Behind the rear cross tube of a spraying drone hangs its liquid pump, 0.58 kg, and a carrier is needed between the two, 300 times a year. With the tube's middle as datum and y to the rear, the tube's two hangers give a level face 17 mm below the axis and M3 screws at x = ±46, y = ±13 mm, while the pump's rubber feet are bolted from below by M4 screws at x = −18 and 30, y = 17 and 89 mm. It must bear 2 g, the pump's shaking, and leaks of farm chemicals.

The pump hangs behind the tube, so the carrier is a short cantilever. At 2 g it weighs 11.4 N and acts at y = 53 mm. Where the carrier leaves its wide part, at y = 19, that makes 0.39 N m. A strip 78 mm wide and 3 mm thick has a modulus of 117 mm³, so the stress is 3.3 MPa. Flat phenolic laminate is ample, and it resists the chemicals.

I rout it in one piece. A crosspiece 110 × 38 mm takes the four hanger screws. From it the 78 mm tongue runs back to y = 98, which leaves 9 mm from the last pump screws to the end and to the nearer side.

The pump's holes are 4.5 mm and sit off the middle, as its feet do; the hangers' are 3.4 mm. Nuts above the plate hold the pump. All corners are rounded to 3 mm.

The model, in FreeCAD:

```python
"""Pump plate: x and y from the tube's middle, z up from the plate's underside, which lies 20 mm below the tube's axis."""

import FreeCAD as App
import Part
from FreeCAD import Vector

CLEAR = {2.5: 2.9, 3: 3.4, 4: 4.5, 5: 5.5}
PLATE_T = 3
LEG_AT = (140, 133)
HANGER_X = 46
HANGER_SCREW_Y = 13
PUMP_Y = 186
PUMP_SCREWS = [(x, y) for x in (-18, 30) for y in (-36, 36)]
wide = (110, (-19, 19))
tongue = (78, (0, 98))
screws = [(x, y + PUMP_Y - LEG_AT[1], 4) for x, y in PUMP_SCREWS]

outline = [
    Part.makeBox(width, y1 - y0, PLATE_T, Vector(-width / 2, y0, 0))
    for width, (y0, y1) in (wide, tongue)
]
plate = outline[0].fuse(outline[1]).removeSplitter()
corners = [e for e in plate.Edges if e.BoundBox.ZLength > PLATE_T / 2]
plate = plate.makeFillet(3, corners)

holes = [
    Part.makeCylinder(CLEAR[3] / 2, PLATE_T, Vector(x, y, 0))
    for x in (-HANGER_X, HANGER_X)
    for y in (-HANGER_SCREW_Y, HANGER_SCREW_Y)
]
for x, y, d in screws:
    holes.append(Part.makeCylinder(CLEAR[d] / 2, PLATE_T, Vector(x, y, 0)))
plate = plate.cut(holes)

result = plate
Part.show(result)
```
